- Removable top panel of a teaching robot, on which owners mount their own boards with M2.5 screws.
- Load: 1.5 kg, spread out.
- Datum: panel centre, x across, y to the rear.
- Rests on the side walls' flanges, with M3 threads at (±64.5, ±56.5). The body is 141 mm wide, and the end covers begin at y = ±80.
- Standard hobby servo, centred on (0, -47), long side along y: body 40.5 x 20 mm, M3 screws on 10 x 48 to 49.5 mm.
- Two M3 studs of a raised panel at (±26.5, 59). That panel's plug, 14.4 x 3.2 mm, must pass down at y = 51.
- Fingers must reach a battery plug below, 12 x 9 mm, at (0, 24), and sockets between x = ±20 and y = 29 to 40.
- 2,000 a year, dry use.

The many openings suit laser cutting, and a flat 1.5 mm sheet of 5052 aluminium is stiff enough. At the centre line, openings leave about 58 mm of metal. With 15 N in the middle of the 129 mm between screw rows, the stress is 15 x 129 / 4 / (58 x 1.5² / 6) = 22 MPa, far below yield.

The servo drops into a 41.5 x 20.5 mm opening. Its 4.5 mm holes lie on 10 x 49 mm, so M3 screws reach the whole range of ear spacings.

For the fingers I cut a triangular window, 54 mm wide at the rear and 33 mm long, with 6 mm corner radii. These round it only in plan: its edges are drawn square, and the laser leaves them sharp for fingers and cables. Before the panel is made, its drawing must call for all edges to be deburred and broken by 0.2 to 0.4 mm on both faces. The plug passes a 32 x 5 mm slot behind it.

Twenty-four 2.8 mm holes take the owners' M2.5 screws, and four long 5 mm slots serve boards that match none of them. An M2.5 head is itself only 5 mm wide, so in the slots each screw needs an 8 mm washer on both faces of the panel. The panel ends 0.3 mm short of each end cover, so once the raised panel is off, it lifts out with the covers in place.

The model, in CadQuery:

```python
"""Deck."""

import cadquery as cq

SHEET = 1.5
BODY_W = 141
M3_CLEAR = 3.2
BODY_HOLE = 3.4
SCREW_X = 64.5
PLATE_SCREW_Y = 56.5
SEAM_Y, SEAM_GAP = 80, 0.3
CORNER_R = 1
SLOT_W = 5
LONG_SLOTS = [(25, -46.5, 54), (34, 24.5, 55)]  # x to each side, y, length
CROSS_SLOT = (-10, 36, 6)  # y, length, width
WIRE_SLOT = (51, 32, 5)
WINDOW_X, WINDOW_Y, WINDOW_R = 21, 35.5, 6  # the corners' centres of the right-angled cable window
SERVO_Y, SERVO_W, SERVO_L = -47, 20.5, 41.5  # takes a standard-size hobby servo
SERVO_HOLE, SERVO_HOLES = 4.5, (10, 49)  # for M3 screws through that servo's ears, whose holes lie on 10 x 48 to 49.5
SERVO_SLIT = (1.5, 57.5)
BOARD_HOLE_D = 2.8  # for the buyer's boards and sensors
PAIRED_HOLES = [(43, -58), (55, -58), (43, -70), (55, -70), (42, -76), (55, -12), (26.5, 0.5), (55.5, 61)]
SINGLE_HOLES = [(48.5, 4.5), (48.5, 54), (-42, 0), (-42, 5.5), (-24.5, 16.5), (-24.5, 45.5), (-48.5, 50), (-42, 54.5)]
FRONT_POSTS = [(side * 26.5, 59) for side in (-1, 1)]

deck = (
    cq.Workplane("XY")
    .box(BODY_W, 2 * (SEAM_Y - SEAM_GAP), SHEET, centered=(True, True, False))
    .edges("|Z")
    .fillet(CORNER_R)
)
for x, y, length in LONG_SLOTS:
    deck = deck.pushPoints([(-x, y), (x, y)]).slot2D(length, SLOT_W, 90).cutBlind(SHEET)
for y, length, width in (CROSS_SLOT, WIRE_SLOT):
    deck = deck.pushPoints([(0, y)]).slot2D(length, width).cutBlind(SHEET)
for width, length in ((SERVO_W, SERVO_L), SERVO_SLIT):
    deck = deck.pushPoints([(0, SERVO_Y)]).rect(width, length).cutBlind(SHEET)

window = (
    cq.Workplane("XY")
    .polyline([(-WINDOW_X, WINDOW_Y), (0, WINDOW_Y - WINDOW_X), (WINDOW_X, WINDOW_Y)])
    .close()
    .offset2D(WINDOW_R)
    .extrude(SHEET)
)

deck = (
    deck.cut(window)
    .pushPoints(SINGLE_HOLES + [(side * x, y) for x, y in PAIRED_HOLES for side in (-1, 1)])
    .circle(BOARD_HOLE_D / 2)
    .cutBlind(SHEET)
    .pushPoints(FRONT_POSTS)
    .circle(M3_CLEAR / 2)
    .cutBlind(SHEET)
    .rarray(2 * SCREW_X, 2 * PLATE_SCREW_Y, 2, 2)
    .circle(BODY_HOLE / 2)
    .cutBlind(SHEET)
    .center(0, SERVO_Y)
    .rarray(*SERVO_HOLES, 2, 2)
    .circle(SERVO_HOLE / 2)
    .cutBlind(SHEET)
)

result = deck
```
